- Holds a rubber buffer still above a turning ball screw nut; a collar on the shaft lands on it only if it runs 4 mm past the bottom of the 200 mm working stroke.
- Datum: shaft axis and the top of the nut's fixed flange, z = 0.
- Flange Ø64, with six M4 screw places on a 56 mm circle; the screws also hold the nut.
- The nut's fixed ring, Ø48, stands 3 mm above the flange.
- The turning sleeve, Ø39, rises to z = 14 and must touch nothing.
- A Ø20 shaft slides through the middle.
- Buffer: 36 mm outside, 22 mm bore, 5 mm thick, top face at z = 26. It is bonded in place.
- A falling load strikes with an estimated 13 kN.
- Indoor, light grease. 1,500 a year.

The blow must pass round the turning sleeve into the fixed flange, which makes this a bell over the nut. I turn it from 6061-T6 bar, since every surface but the screw holes is round.

Inside, a 41 mm bore goes up to z = 15, so the sleeve has 1 mm of air at its side and top. At the foot a 48 mm socket, 3.5 mm deep, centres the cup on the nut's ring and clears its top by 0.5 mm.

The body is 46 mm outside with a 2.5 mm wall. Its area is π/4 × (46² − 41²) = 342 mm², so 13 kN gives 38 MPa. It stands over the socket's edge, so the blow bends a step only 2.5 mm thick; that must be tested. The 64 mm foot has room for the M4 heads.

The roof is 6 mm thick under the rubber. A seat 36.2 mm wide and 1 mm deep holds the buffer for bonding and puts its top at z = 26. The 22 mm hole matches the buffer's bore and clears the shaft by 1 mm.

CAD program (build123d, mm):

```python
"""Buffer cup. Stands on the screw nut's flange, and holds the lower buffer still, clear of the turning sleeve."""

import math
from build123d import *

STROKE = 200
CLEAR = {3: 3.4, 4: 4.5, 5: 5.5, 6: 6.6, 8: 9}
LEAD_IN = 0.5
TIP = 159
SHAFT_LONG = 412
COLLAR_THICK = 10
NUT_D = 48
NUT_FLANGE_D = 64
NUT_FLANGE_THICK = 6
NUT_PCD = 56
SLEEVE_D = 39
SCREW_RING, SCREW_SLEEVE = (-16, 9), (-25, 20)
BUFFER_BORE = 22
BUFFER_THICK = 5
BUFFER_SEAT = (36.2, 1)
OVERTRAVEL, CUP_FOOT, CUP_R, CUP_ROOM = 4, 6, 23, 1  # from the end of the stroke to the lower buffer, which lies in a cup over the screw nut
PILLAR_TOP = 317
NUT_PLATE_THICK = 8


def polar(r, angle, about=(0, 0)):
    return about[0] + r * math.cos(math.radians(angle)), about[1] + r * math.sin(math.radians(angle))


def circle_of(d, count, start=0, about=(0, 0)):
    return [polar(d / 2, start + 360 * k / count, about) for k in range(count)]


def turned(*profile):
    """A solid of revolution about z from (radius, z) corners; a third number rounds the corner."""
    with BuildPart(mode=Mode.PRIVATE) as part:
        with BuildSketch(Plane.XZ) as section:
            Polygon(*(corner[:2] for corner in profile), align=None)
            for r, z, radius in (corner for corner in profile if len(corner) == 3):
                fillet(section.vertices().sort_by_distance((r, z))[0], radius)
        revolve(axis=Axis.Z)
    return part.part


def drilled(d, depth, sink=0, sink_depth=0, point=True):
    """What a drill takes out below z = 0, with its counterbore."""
    head = [(sink / 2, 4), (sink / 2, -sink_depth), (d / 2, -sink_depth)] if sink else [(d / 2, 4)]
    return turned((0, 4), *head, (d / 2, -depth), (0, -depth - point * 0.182 * d))


def seat(d, depth, lead_in=LEAD_IN):
    """A flat-bottomed bore below z = 0, with its lead-in."""
    return turned((0, 2), (d / 2 + lead_in, 2), (d / 2 + lead_in, 0), (d / 2, -lead_in), (d / 2, -depth), (0, -depth))


FLIP = Rot(180, 0, 0)


def down_at(points, z):
    return [Pos(x, y, z) for x, y in points]


def up_at(points, z):
    return [Pos(x, y, z) * FLIP for x, y in points]


def cut(tool, places):
    """Takes the tool out of the piece that is being built, at each of the places."""
    add([place * tool for place in places], mode=Mode.SUBTRACT)


NUT_SCREWS = circle_of(NUT_PCD, 6, 30)
SCREW_NUT_Z = PILLAR_TOP + NUT_PLATE_THICK
CUP_Z, LOWER_BUFFER_Z = SCREW_NUT_Z + NUT_FLANGE_THICK, TIP + SHAFT_LONG - COLLAR_THICK - STROKE - OVERTRAVEL - BUFFER_THICK
CUP_LEVELS = SCREW_RING[1] - NUT_FLANGE_THICK + 0.5, SCREW_SLEEVE[1] - NUT_FLANGE_THICK + CUP_ROOM, LOWER_BUFFER_Z + BUFFER_SEAT[1] - CUP_Z

(socket, ceiling, top), rim = CUP_LEVELS, NUT_FLANGE_D / 2
with BuildPart() as cup:
    add(turned((0, 0), (rim, 0), (rim, CUP_FOOT), (CUP_R, CUP_FOOT), (CUP_R, top - LEAD_IN), (CUP_R - LEAD_IN, top), (0, top)))
    cut(seat(NUT_D, socket), up_at([(0, 0)], 0))
    cut(drilled(SLEEVE_D + 2 * CUP_ROOM, ceiling, point=False), up_at([(0, 0)], 0))
    cut(drilled(*BUFFER_SEAT, point=False), down_at([(0, 0)], top))
    Hole(BUFFER_BORE / 2)
    with Locations(*NUT_SCREWS):
        Hole(CLEAR[4] / 2)

result = cup.part
```
